Background: a servo motor drives a belt through a pulley on its downward shaft. When the motor is changed, it is lifted straight up with its pulley while the belt stays below.

What is wanted is the piece that retains the pulley on the shaft:
- Pulley 110.7 mm in diameter, with a recess 56 mm across and 5 mm deep in its lower face.
- Shaft 42 mm thick, ending 6 mm above that face, with an M10 thread on its axis.
- Housing floor 6 mm below the face.
- Nothing on the pulley's lower side may catch the belt as the motor rises.
- Torque goes through a key; the belt is guided elsewhere.
- 3,000 rpm; 120 a year.

The belt must slide off downward as the motor rises, so this is a plain disc without a rim. At 55.85 mm it centres in the 56 mm recess and stays far inside the belt.

It clamps with one M10 countersunk screw, because a raised head would come too near the floor. The cone is 5.7 mm deep, more than the recess's 5 mm, so a disc flush with the pulley couldn't hold it. I make it 8.2 mm thick: 2.5 mm of full hole remains above the cone, and the disc stands 3.2 mm out of the pulley, 2.8 mm clear of the floor.

The shaft ends 1 mm above the recess's floor, so the disc presses on the pulley alone. C45 bar, turned, drilled and blackened, with both rims chamfered 0.5 mm.

The model, in CadQuery:

```python
"""Motor washer. Z runs up toward the motor from the disc's underside, which lies 3.2 mm below the pulley's lower face."""

import cadquery as cq

CLEAR = {4: 4.5, 5: 5.5, 6: 6.6, 8: 9, 10: 11, 12: 13.5}
SINK = {10: 22.4, 12: 26.9}  # heads to ISO 10642
LEAD_IN = 0.5
PULLEY_RECESS, PULLEY_RECESS_DEEP = 56, 5
RIM_THICK, RIM_BOSS = 3, PULLEY_RECESS_DEEP + 0.2  # sizes of a rimmed flange: this disc takes its boss's diameter, and rim and boss together as its thickness

washer = (
    cq.Workplane("XY")
    .circle((PULLEY_RECESS - 0.15) / 2)
    .extrude(RIM_THICK + RIM_BOSS)  # no rim, so that the motor lifts out of its belt
    .edges("%CIRCLE")
    .chamfer(LEAD_IN)
    .faces("<Z")
    .workplane()
    .cskHole(CLEAR[10], SINK[10], 90)
)

result = washer
```
